At the back of a servo motor, one part has to carry the rear bearing, close the housing and support an encoder under a cover. From the housing's rear face, seen from behind: the housing has a 165 H6 bore and M8 threads at (78.5, 47) mm, repeated every 90°. A 62 x 16 mm ball bearing reaches from 11 mm inside to 5 mm outside; it must slide axially but not creep round, and a spring and shim 3 mm thick together press it forward with 200 N. The cover seats 12 mm outside on an 86 mm bore with M4 screws at 78 x 108 mm; its foot is 104 mm square, with ears for the screws and a boss 40.5 mm wide that reaches 65.4 mm above the axis. The encoder's spring is screwed down 16 mm outside, at (22.6, 25.7) and (-23.6, -21.9) mm. The shaft passes through: it is 30 mm thick up to 6 mm outside, then a 10 mm stub that carries the encoder, 77 mm across. A wiring plug fills the top, 44 to 74 mm above the axis, up to 6 mm inside. The radial load is 1,330 N; coolant must stay out. Yearly need: 10,000.

Ribs, bosses and a thin plate in this number suit a pressure die casting in A380, machined only at fits, seats and holes.

The bearing seat is 62.02 mm, so the outer ring slides, and an O-ring groove in the seat stops it from creeping. The seat's floor lies 8 mm outside the housing face, which leaves the 3 mm for spring and shim. The seat is turned together with the 164.99 mm housing register, to run true within 0.025 mm.

The plate is 5 mm thick and steps up to a 12 mm pad for the cover. The pad is hollow from inside, with a 4 mm floor, to keep the walls even. Ribs tie the bearing hub to the plate on three sides only; the top stays free for the plug. The M4 and M3 threads are blind, so no screw opens a leak. Both registers carry O-ring grooves.

The model, in build123d:

```python
"""Rear bracket."""

import functools
import math
from build123d import *

STOCK = 0.5
LEAD_IN = 0.5
REGISTER_PLAY = 0.08
CLEARANCE = {3: 3.4, 4: 4.5, 5: 5.5, 8: 9}
PITCH = {3: 0.5, 4: 0.7, 5: 0.8, 8: 1.25, 12: 1.75}
GLAND_WIDTH = 2
GLAND_DEPTH = 1.15
GASKET_GAP = 1.2
FLANGE = 180
TIE_AT = (-78.5, 47)                               # four M8 screws in a pinwheel, seen from the front; REAR_TIES has them from behind
REGISTER, REGISTER_LONG, REGISTER_INSIDE = 165, 6, 156     # into the housing's rear bore
FRAME_PLAY = 0.01
GLAND_AT = 1.8                                     # from a register's shoulder
FRAME_HALF = 89.5
FRAME_ROUND = 87
FRAME_SIDE = 55
SIGNAL_TOP = 88
SHELL_HIGH = 19
SHELL_PLATE = 2.4
BRACKET_THICK, BRACKET_LUG, BRACKET_PAD, BRACKET_FLOOR = 5, 8, 12, 8
PAD_WALL = 3.5
REAR_BEARING = (30, 62, 16, 40.3, 52, 9.5)         # 6206
REAR_PLAY = 0.02
REAR_HUB, REAR_HUB_END, SHAFT_HOLE = 72, -12, 30
CREEP_RING_AT = -4
COVER_FLANGE = 104
COVER_CORNER = 12
COVER_EAR, COVER_EAR_CORNER = 12, 3
COVER_SCREW_PITCH = (78, 108)
COVER_SEAT = 86
COVER_BOSS = 40.5
COVER_BOSS_TOP = SIGNAL_TOP - SHELL_HIGH - SHELL_PLATE - GASKET_GAP
ENCODER_ROOM = 79                                  # inside the bracket's register
TETHER_AT = 4
TETHER_ANGLE = -75
TETHER_FOOT = 7
LEG_AT = 28.5
LEG_ENDS = (19, 14, 15, 14)                        # feet on bracket and base in turn; unlike, so that the encoder fits one way only


def lean(depth, degrees):
    """How far a drafted wall leans over its depth."""
    return depth * math.tan(math.radians(degrees))


def polar(radius, degrees):
    return radius * math.cos(math.radians(degrees)), radius * math.sin(math.radians(degrees))


def turned_by(point, degrees):
    c, s = polar(1, degrees)
    return point[0] * c - point[1] * s, point[0] * s + point[1] * c


def on_square(side):
    return [(x * side / 2, y * side / 2) for x, y in ((1, 1), (-1, 1), (-1, -1), (1, -1))]


TIES = [turned_by(TIE_AT, 90 * k) for k in range(4)]
REAR_TIES = [(-x, y) for x, y in TIES]
COVER_SCREWS = [(x * COVER_SCREW_PITCH[0], y * COVER_SCREW_PITCH[1]) for x, y in on_square(1)]
FEET = [turned_by((-end, LEG_AT), TETHER_ANGLE + 90 * k) for k, end in enumerate(LEG_ENDS)]
BRACKET_FEET = FEET[::2]


def outward(point, length):
    """The middle of a radial slot that runs so far outward from a point."""
    return Pos(point) * Rot(0, 0, math.degrees(math.atan2(point[1], point[0]))) * Pos(length / 2, 0)


def half_section(points):
    """A closed outline of (radius, z) or (radius, z, fillet) points, to be revolved about z."""
    with BuildSketch(Plane.XZ) as section:
        Polygon(*[point[:2] for point in points], align=None)
        for r, z, radius in [point for point in points if len(point) == 3]:
            fillet(section.vertices().sort_by_distance((r, z, 0))[0], radius)
    return section.sketch


def tapped_hole(size, thread, deep):
    """Half section of a blind tapped hole that runs down from z = 0."""
    core = (size - PITCH[size]) / 2
    return half_section([(0, 0), (size / 2, 0), (size / 2, -thread), (core, -thread), (core, -deep), (0, -deep - lean(core, 31))])


@functools.cache
def tap(size, thread, deep):
    with BuildPart() as hole:
        revolve(tapped_hole(size, thread, deep), Axis.Z)
    return hole.part


def register_path(diameter, shoulder, way, play=FRAME_PLAY):
    """A register with its O-ring groove, from the shoulder to the chamfered end; way is +1 or -1 along z."""
    r, floor = (diameter - play) / 2, diameter / 2 - GLAND_DEPTH
    steps = [(r, 0), (r, GLAND_AT), (floor, GLAND_AT), (floor, GLAND_AT + GLAND_WIDTH), (r, GLAND_AT + GLAND_WIDTH),
             (r, REGISTER_LONG - 1), (r - LEAD_IN, REGISTER_LONG)]
    return [(x, shoulder + way * z) for x, z in steps]


def cover_flange(more=0):
    """The square foot of the encoder cover, with an ear for each screw."""
    with BuildSketch(mode=Mode.PRIVATE) as outline:
        RectangleRounded(COVER_FLANGE + 2 * more, COVER_FLANGE + 2 * more, COVER_CORNER + more)
        with GridLocations(COVER_SCREW_PITCH[0], 0, 2, 1):
            RectangleRounded(COVER_EAR + 2 * more, COVER_SCREW_PITCH[1] + COVER_EAR + 2 * more, COVER_EAR_CORNER + more)
        fillet([v for v in outline.vertices() if abs(abs(abs(v.X) - COVER_SCREW_PITCH[0] / 2) - COVER_EAR / 2 - more) < 0.01 and abs(v.Y) < COVER_SCREW_PITCH[1] / 2], COVER_EAR_CORNER - more)
    return outline.sketch


def with_tab(foot, more):
    """An outline on the bracket's pad, with the tab under the cover's boss."""
    with BuildSketch(mode=Mode.PRIVATE) as outline:
        add(foot)
        with Locations((0, COVER_BOSS_TOP - 15)):
            RectangleRounded(COVER_BOSS + 2 * more, 30 + 2 * more, 2.5)
        fillet([v for v in outline.vertices() if abs(v.Y - COVER_FLANGE / 2 - more) < 0.01 and abs(v.X) < COVER_BOSS / 2 + 1], 2 - min(more, 0))
    return outline.sketch


BRACKET_SEAT = [((REAR_BEARING[1] + REAR_PLAY) / 2 + LEAD_IN, REAR_HUB_END), ((REAR_BEARING[1] + REAR_PLAY) / 2, REAR_HUB_END + LEAD_IN),
                ((REAR_BEARING[1] + REAR_PLAY) / 2, BRACKET_FLOOR), (SHAFT_HOLE / 2 - 1, BRACKET_FLOOR)]
BRACKET_MOUTH = [(ENCODER_ROOM / 2 + LEAD_IN, BRACKET_PAD + REGISTER_LONG), (ENCODER_ROOM / 2 - 0.5, BRACKET_PAD + REGISTER_LONG - 1)]
CREEP_GROOVE = (REAR_BEARING[1] + REAR_PLAY) / 2 + GLAND_DEPTH
M4_HOLE = (10.5, 12.5)
FOOT_HOLE = (6, 7)
TETHER_SEAT = TETHER_FOOT + 2                      # spot face


@functools.cache
def bracket_casting():
    face, pad, floor = -STOCK, BRACKET_PAD + STOCK, BRACKET_FLOOR - STOCK
    ring_end, hub_end, seat = face - REGISTER_LONG, REAR_HUB_END - STOCK, REAR_BEARING[1] / 2
    high = (Align.CENTER, Align.CENTER, Align.MAX)
    with BuildPart() as casting:
        with BuildSketch(Plane.XY.offset(face)):
            Circle(FRAME_ROUND)
            RectangleRounded(2 * FRAME_HALF, 2 * FRAME_SIDE, 2)
            RectangleRounded(2 * FRAME_SIDE, 2 * FRAME_HALF, 2)
        extrude(amount=BRACKET_THICK - face, taper=2.2)
        with BuildSketch(Plane.XY.offset(BRACKET_THICK)):
            for k in range(4):
                with Locations(Rot(0, 0, 90 * k) * Pos(FRAME_HALF - 10.6, FRAME_SIDE - 9.6)):
                    RectangleRounded(20, 18, 2)
        extrude(amount=BRACKET_LUG - BRACKET_THICK, taper=3)
        with BuildSketch(Plane.XY.offset(BRACKET_THICK)):
            add(with_tab(cover_flange(0.3), 0.3))
        extrude(amount=pad - BRACKET_THICK, taper=2)
        fillet(casting.edges(Select.LAST).group_by(Axis.Z)[0], 1)
        # registers for the frame and for the cover
        revolve(half_section([(REGISTER_INSIDE / 2, face), (REGISTER / 2 + 0.55, face), (REGISTER / 2 + 0.3, ring_end), (REGISTER_INSIDE / 2 + 0.45, ring_end)]), Axis.Z)
        revolve(half_section([(0, pad), (COVER_SEAT / 2 + 0.55, pad), (COVER_SEAT / 2 + 0.3, pad + REGISTER_LONG), (0, pad + REGISTER_LONG)]), Axis.Z)
        revolve(half_section([(0, BRACKET_PAD), (ENCODER_ROOM / 2 - 0.7, BRACKET_PAD), (ENCODER_ROOM / 2 - 0.25, pad + REGISTER_LONG), (0, pad + REGISTER_LONG)]), Axis.Z, mode=Mode.SUBTRACT)
        with BuildSketch(Plane.XY.offset(BRACKET_PAD)):    # two lugs for the encoder's tether
            with Locations(*[outward(foot, 8) for foot in BRACKET_FEET]):
                SlotCenterToCenter(8, TETHER_FOOT + 0.4)
            Circle(ENCODER_ROOM / 2 + 1, mode=Mode.INTERSECT)
        extrude(amount=TETHER_AT + STOCK, taper=3)
        # hollow under the pad, with hub, ribs and bosses
        with BuildSketch(Plane.XY.offset(face)):
            add(with_tab(RectangleRounded(COVER_FLANGE - 2 * PAD_WALL, COVER_FLANGE - 2 * PAD_WALL, COVER_CORNER - PAD_WALL, mode=Mode.PRIVATE), -PAD_WALL))
        extrude(amount=BRACKET_FLOOR - face, taper=4, mode=Mode.SUBTRACT)
        fillet(casting.edges(Select.LAST).group_by(Axis.Z)[-1], 1)
        revolve(half_section([(0, BRACKET_FLOOR), (REAR_HUB / 2 + 1.7, BRACKET_FLOOR), (REAR_HUB / 2 + 0.5, BRACKET_FLOOR - 1.2), (REAR_HUB / 2 - 0.3, hub_end), (0, hub_end)]), Axis.Z)
        with BuildSketch(Plane.XY.offset(BRACKET_FLOOR)):
            with PolarLocations(42, 3, 180, 270):
                Rectangle(16, 4)
        extrude(amount=-13, taper=2.5)
        with BuildSketch(Plane.XY.offset(1)):
            with PolarLocations(63, 3, 180, 270):
                Rectangle(33, 3.4)
        extrude(amount=-5, taper=3)
        with Locations(*[(x, y, face) for x, y in COVER_SCREWS]):
            Cone(3.4, 3.8, 2.5, align=high)
        revolve(half_section([(0, hub_end), (seat - 0.25, hub_end), (seat - 0.8, floor), (SHAFT_HOLE / 2 + 0.35, floor), (SHAFT_HOLE / 2, pad), (0, pad)]), Axis.Z, mode=Mode.SUBTRACT)
        with Locations(*[(x, y, BRACKET_LUG) for x, y in REAR_TIES]):
            Cone(3.75, 4.2, BRACKET_LUG - face, align=high, mode=Mode.SUBTRACT)
        with Locations(*[(x, y, pad) for x, y in COVER_SCREWS]):
            Cone(1.15, 1.6, 7.5, align=high, mode=Mode.SUBTRACT)
    return casting.part


with BuildPart() as bracket:
    add(bracket_casting())
    revolve(half_section([(FLANGE, 0), *register_path(REGISTER, 0, -1), (60, -REGISTER_LONG), (60, REAR_HUB_END), *BRACKET_SEAT,
                          (0, BRACKET_FLOOR), (0, -20), (FLANGE, -20)]), Axis.Z, mode=Mode.SUBTRACT)
    revolve(half_section([(FLANGE, BRACKET_PAD), *register_path(COVER_SEAT, BRACKET_PAD, 1, REGISTER_PLAY), *BRACKET_MOUTH,
                          (BRACKET_MOUTH[-1][0], 25), (FLANGE, 25)]), Axis.Z, mode=Mode.SUBTRACT)
    with BuildSketch(Plane.XY.offset(CREEP_RING_AT)):
        Circle(CREEP_GROOVE)
    extrude(amount=GLAND_WIDTH, mode=Mode.SUBTRACT)
    with Locations(*REAR_TIES):
        Cylinder(CLEARANCE[8] / 2, 30, mode=Mode.SUBTRACT)
    with Locations(*[(x, y, BRACKET_PAD) for x, y in COVER_SCREWS]):
        add(tap(4, *M4_HOLE), mode=Mode.SUBTRACT)
    with Locations(*[(x, y, BRACKET_PAD + TETHER_AT) for x, y in BRACKET_FEET]):
        Cylinder(TETHER_SEAT / 2, 1, align=(Align.CENTER, Align.CENTER, Align.MIN), mode=Mode.SUBTRACT)
        add(tap(3, *FOOT_HOLE), mode=Mode.SUBTRACT)

result = bracket.part
```
